Inside a fibre splice tray, six splice protectors must lie side by side and stay put. Two kinds are used: heat-shrink, 40 long and 2.5 in diameter with a soft sleeve, and crimp, 30 x 3 x 1.2. One part should take either.

Datum: the middle of its place on the tray's floor, x along the splices, z up. The tray's cover is at z 6. The near wall is at y 18.4, and fibre loops need 5.5 mm along it. Toward the tray's middle, no splice may lie beyond y -9.9, or its fibre bends too tightly.

The floor is 2 mm thick. It has two 1.7 mm holes at x ±12 and, at each end, an opening 4.4 wide from x 13.9 to 16.1. Under the opening's outer edge is a ledge 0.8 thick, with room below it out to x 17. The holder presses in from above, without tools. 8,000 a year.

Six slots at 3.6 mm pitch put the outer ones at y ±9, inside the bend limit. The base is 24.4 wide, which leaves 6.2 for the loops.

Ribs 1.2 thick leave gaps of 2.4, a light squeeze on the 2.5 mm sleeve. Small lips narrow the gap to 2.1 near the top, so a protector snaps in. For the crimp type, low posts on the ribs stand 1.1 apart and grip its 1.2 mm thickness on edge. The round type simply lies on top of them. The whole part stands 5.8 high, just under the cover.

Two 1.4 mm pins locate it. At each end a slot frees a beam 1 mm thick and 16 long, whose barb springs in by about 0.4 and catches under the ledge. Nothing shows below the tray.

I mould it in ABS with a straight pull. Posts in the tool, through windows in the base, form the undersides of the lips.

The part in FreeCAD (millimetres):

```python
"""Splice holder."""

import math

import FreeCAD as App
import Part
from FreeCAD import Vector

DRAFT = 1
TRAY_FLOOR = 2
COMB_L = 32
COMB_BASE = 1.5
COMB_H = 4.3
SPLICES, SPLICE_GAP, COMB_RIB, COMB_RIB_L = 6, 2.4, 1.2, 11  # each gap takes a heat-shrink protector of 2.5
COMB_PITCH = SPLICE_GAP + COMB_RIB
COMB_LIP, COMB_LIP_L, COMB_LIP_X, COMB_LIP_Z = 0.15, 2, 9, 5.1  # its soft sleeve snaps under the ribs' lips
CRIMP_GAP, CRIMP_H, CRIMP_X = 1.1, 1.5, 5  # it lies on low posts, which grip a crimp protector of 1.2 between them
COMB_PINS = 24
COMB_PIN = 1.4
CLIP_T, CLIP_W, CLIP_BEAM, CLIP_BARB, CLIP_LEDGE = 1, 4, 16, 0.5, 1  # a barb on a springy beam catches under the floor


def drafted_block(length, width, height, draft):
    x, y = length / 2, width / 2
    inset = height * math.tan(math.radians(draft))
    # a wedge narrows along Y, so stand it up
    wedge = Part.makeWedge(-x, 0, -y, inset - y, inset - x, x, height, y, y - inset, x - inset)
    return wedge.rotated(Vector(0, 0, 0), Vector(1, 0, 0), 90)


def holder_windows():
    window = drafted_block(COMB_LIP_L + 0.6, SPLICE_GAP + 0.2, COMB_LIP_Z, DRAFT / 2)
    return [  # under the lips
        window.translated(Vector(x, (i - (SPLICES - 1) / 2) * COMB_PITCH, 0))
        for x in (-COMB_LIP_X, COMB_LIP_X)
        for i in range(SPLICES)
    ]


end, depth, top = COMB_L / 2, TRAY_FLOOR - 0.1, COMB_BASE + COMB_H
rib_ys = [(i - SPLICES / 2) * COMB_PITCH for i in range(SPLICES + 1)]

base = drafted_block(COMB_L, (SPLICES + 1) * COMB_PITCH - CRIMP_GAP + 0.3, COMB_BASE, DRAFT)
rib = drafted_block(COMB_RIB_L, COMB_RIB, COMB_H, DRAFT / 2)
rib_x = (COMB_RIB_L + 3) / 2
ribs = [rib.translated(Vector(x, y, COMB_BASE)) for x in (-rib_x, rib_x) for y in rib_ys]
posts = [
    Part.makeCylinder((COMB_PITCH - CRIMP_GAP) / 2, CRIMP_H, Vector(x, y, COMB_BASE))
    for x in (-CRIMP_X, CRIMP_X)
    for y in rib_ys
]

lip_x = COMB_LIP_X - COMB_LIP_L / 2
lip_w = COMB_RIB / 2 + COMB_LIP
lip_top_w = lip_w - (top - COMB_LIP_Z) / math.tan(math.radians(70))
lip_profile = Part.makePolygon([
    Vector(lip_x, -lip_w, COMB_LIP_Z),
    Vector(lip_x, lip_w, COMB_LIP_Z),
    Vector(lip_x, lip_top_w, top),
    Vector(lip_x, -lip_top_w, top),
    Vector(lip_x, -lip_w, COMB_LIP_Z),
])
lip = Part.Face(lip_profile).extrude(Vector(COMB_LIP_L, 0, 0))
# the outer ribs have lips only on the inside
lip_space = Part.makeBox(
    COMB_LIP_L + 2, SPLICES * COMB_PITCH, 2 * COMB_H,
    Vector(lip_x - 1, -SPLICES * COMB_PITCH / 2, top - COMB_H),
)
lips = [lip.translated(Vector(0, y, 0)).common(lip_space).Solids[0] for y in rib_ys]
lips += [right_lip.translated(Vector(-2 * COMB_LIP_X, 0, 0)) for right_lip in lips]

pins = [
    Part.makeCylinder(COMB_PIN / 2, depth, Vector(x, 0, -depth))
    for x in (-COMB_PINS / 2, COMB_PINS / 2)
]

slot_x = (COMB_L - 3 * CLIP_T) / 2
slot_r, slot_y = CLIP_T / 2, (CLIP_BEAM - CLIP_T) / 2
slot_profile = Part.Wire([
    Part.LineSegment(Vector(-slot_r, -slot_y, 0), Vector(-slot_r, slot_y, 0)).toShape(),
    Part.Arc(Vector(-slot_r, slot_y, 0), Vector(0, slot_y + slot_r, 0), Vector(slot_r, slot_y, 0)).toShape(),
    Part.LineSegment(Vector(slot_r, slot_y, 0), Vector(slot_r, -slot_y, 0)).toShape(),
    Part.Arc(Vector(slot_r, -slot_y, 0), Vector(0, -slot_y - slot_r, 0), Vector(-slot_r, -slot_y, 0)).toShape(),
])
slot = Part.Face(slot_profile).extrude(Vector(0, 0, COMB_BASE))
slots = [slot.translated(Vector(x, 0, 0)) for x in (-slot_x, slot_x)]  # slots free the two beams

clip_profile = [
    (end - CLIP_T, 0), (end - CLIP_T, -depth), (end, -depth), (end + CLIP_BARB, -CLIP_LEDGE - 0.2),
    (end + CLIP_BARB, -CLIP_LEDGE), (end, -CLIP_LEDGE), (end, 0), (end - CLIP_T, 0),
]
clip = Part.Face(
    Part.makePolygon([Vector(x, -CLIP_W / 2, z) for x, z in clip_profile])
).extrude(Vector(0, CLIP_W, 0))

comb = base.multiFuse(ribs + posts + lips)
comb = comb.cut(holder_windows() + slots)
comb = comb.multiFuse(pins + [clip, clip.mirror(Vector(0, 0, 0), Vector(1, 0, 0))])

result = comb.removeSplitter()
Part.show(result)
```
